This part closes one end of a linear axis's base and catches the carriage if it overruns; the shop makes 600 a year. Measured from the centre line and the base's underside, the base's end is 176 mm wide and 64 high with M4 threads at (±84, 57) and (±77.5, 14), and a nut slot 5 mm deep and 6.5 high opens at each side at height 20 and must stay usable. Two 16 mm buffers with M4 x 6 studs stand at (±61, 70) to meet the carriage, whose underside is at height 70, and a stalled motor can press on the pair with 7.1 kN; the beam underneath must not be touched.

The carriage presses on the buffers' upper halves, about 73 mm up, so the plate works as a lever over its foot: 7.1 kN x 72 / 56 = 9.1 kN on the two upper screws, or 4.6 kN each. That asks for solid metal, and I mill it from 6061-T6.

It is 177 mm wide and runs from height 1 to 79, so it stays 1 mm off the beam and backs the whole buffer. The lower part is 9 mm thick and the upper part 8, with a small sloped step at height 30. Four counterbores leave 4 mm under the M4 heads and sink them flush with the upper face. The buffers' studs screw into tapped through holes, so no nuts are needed behind.

A rounded notch at each side matches the nut slot, and sensor nuts can be fed in with the plate fitted.

CAD program (build123d, mm):

```python
"""End plate. Lies on its inner face; y is the height above the base's underside."""

from build123d import *

CLEARANCE = {3: 3.4, 4: 4.5, 5: 5.5, 6: 6.6, 8: 9}
BASE_W = 176
SIDE_SLOT_Z = 20
SIDE_SLOT_W = 6.5
SIDE_SLOT_DEPTH = 5
PORT_UPPER = (84, 57)
PORT_LOWER = (77.5, 14)
PORTS = [(side * x, z) for x, z in (PORT_UPPER, PORT_LOWER) for side in (-1, 1)]
END_W, END_BOTTOM, END_TOP, END_T, END_CORNER_R = 177, 1, 79, 8, 2
END_STEP_Z, END_STEP = 30, 1
END_HEAD, END_SEAT, END_NOTCH_R = 7.5, 4, 1.6
BUFFER_POINTS = [(-61, 70), (61, 70)]

with BuildPart() as plate:
    with BuildSketch() as outline:
        with Locations((0, END_BOTTOM)):
            Rectangle(END_W, END_TOP - END_BOTTOM, align=(Align.CENTER, Align.MIN))
        fillet(outline.vertices().group_by(Axis.Y)[0], END_CORNER_R)
        with Locations((-BASE_W / 2, SIDE_SLOT_Z), (BASE_W / 2, SIDE_SLOT_Z)):  # notches that let nuts into the side slots
            RectangleRounded(2 * SIDE_SLOT_DEPTH, SIDE_SLOT_W, END_NOTCH_R, mode=Mode.SUBTRACT)
    extrude(amount=END_T + END_STEP)
    with BuildSketch(Plane.YZ):  # the upper part is thinner
        Polygon((END_STEP_Z, END_T + END_STEP), (END_STEP_Z + END_STEP, END_T), (END_TOP, END_T), (END_TOP, END_T + END_STEP), align=None)
    extrude(amount=END_W / 2, both=True, mode=Mode.SUBTRACT)
    with Locations(*[(x, y, END_T + END_STEP) for x, y in PORTS]):
        CounterBoreHole(CLEARANCE[4] / 2, END_HEAD / 2, END_T + END_STEP - END_SEAT)
    with Locations(*BUFFER_POINTS):  # M4
        Hole(4 / 2)

result = plate.part
```
